- Throws open a hopper door in the floor of a bait boat as soon as its latch lets go.
- The door swings down through 90° on a 3 mm pin; the pin's axis is the datum.
- With the door shut, its upper face is level, 2.8 mm below the axis, and reaches 35 mm inboard.
- The hopper's wall stands upright on the outboard side, about 2.9 mm from the axis at a height of 14 mm.
- Along the pin, 100 mm are free between the door's knuckles.
- Torque: 0.015 to 0.02 N m with the door shut, since more would load the latch, and still some at 90°.
- Wet with lake water and bait, and left wound up in storage.
- 6,000 a year, for left and right doors alike.

A torsion spring round the pin needs no anchor of its own: one leg stands against the hopper's wall, the other lies on the door. Both are 14 mm long and stand almost square to each other when the door is shut.

The gap of 2.8 mm between axis and door sets the coil. With 0.6 mm wire on a mean diameter of 5 mm it is just 5.6 mm across, and clears the pin by 0.7 mm all round. About 8¼ turns give 9.3 N mm per radian. Wound up by 110°, the spring gives 18 N mm with the door shut; at 90° open, 20° of wind and 3 N mm are left.

Bending stress is 32 x 18 / (π x 0.6³) = 850 N/mm², before the rise at the inside of the coil. That calls for hard-drawn spring wire, and the water for stainless. A pitch of 0.7 mm leaves 0.1 mm between turns, so they do not rub.

The model, in CadQuery:

```python
"""Door spring. Torsion spring about the pin's axis, z, as it sits with the door shut; y points up and x outboard. One leg stands against the hopper's wall, the other presses down on the door and throws it open."""

import math
import cadquery as cq

SPRING_WIRE, SPRING_R, SPRING_PITCH, SPRING_TURNS, SPRING_LEG, SPRING_LEAN = 0.6, 2.5, 0.7, 8, 14, 0.5
SPRING_ANGLE = 360 * SPRING_TURNS + 90 - SPRING_LEAN

height = SPRING_PITCH * SPRING_ANGLE / 360
coil = [
    cq.Wire.makeHelix(SPRING_PITCH, min(SPRING_PITCH / 2, height - k * SPRING_PITCH / 2), SPRING_R)
    .Edges()[0]
    .moved(cq.Location((0, 0, k * SPRING_PITCH / 2), (0, 0, 180 * k - 90)))
    for k in range(math.ceil(SPRING_ANGLE / 180))
]
first, last = coil[0].startPoint(), coil[-1].endPoint()
angle = math.radians(SPRING_ANGLE)
path = cq.Wire.assembleEdges([
    cq.Edge.makeLine(first - cq.Vector(SPRING_LEG, 0, 0), first),
    *coil,
    cq.Edge.makeLine(last, last + cq.Vector(SPRING_LEG * math.cos(angle), SPRING_LEG * math.sin(angle), 0)),
])
spring = (
    cq.Workplane("YZ", origin=(-SPRING_LEG, -SPRING_R, 0))
    .circle(SPRING_WIRE / 2)
    .sweep(path, transition="transformed")
)

result = spring
```
